A toy quadcopter holds its height by a pressure sensor on its circuit board. Wash from the rotors blows through the body and would upset the reading, so something must calm the air over the sensor and still pass slow changes of pressure.

- The sensor stands 0.95 mm above the board.
- Straight above it, 3.15 mm over the board, the shell offers a seat: two crossed ribs, each 4 mm long and 0.9 mm wide, lying along the part's diagonals.
- The part is fixed to the seat before the board goes in, and must then touch the sensor without pressing hard on it.
- Dry indoor use; one per craft, 200,000 a year.

Open-cell foam suits both demands: it slows a draught but lets the pressure through. It has adhesive on the seat's side only, so the sensor's side stays open.

The gap between sensor and seat is 3.15 − 0.95 = 2.2 mm. Foam 3 mm thick is squeezed by 27%, enough to stay in touch while pressing lightly.

A 4 mm square covers the whole cross. Its corners are rounded to 1 mm for the steel-rule die, and still reach 2.4 mm out on the diagonals, where the ribs end at 2.0 mm.

The model, in build123d:

```python
"""Barometer foam."""

from build123d import *

BARO_FOAM_W, BARO_FOAM_T, FOAM_CORNER_R = 4, 3, 1  # shields the barometer from the rotors' wash

with BuildPart() as foam:
    with BuildSketch():
        RectangleRounded(BARO_FOAM_W, BARO_FOAM_W, FOAM_CORNER_R)
    extrude(amount=BARO_FOAM_T)

result = foam.part
```
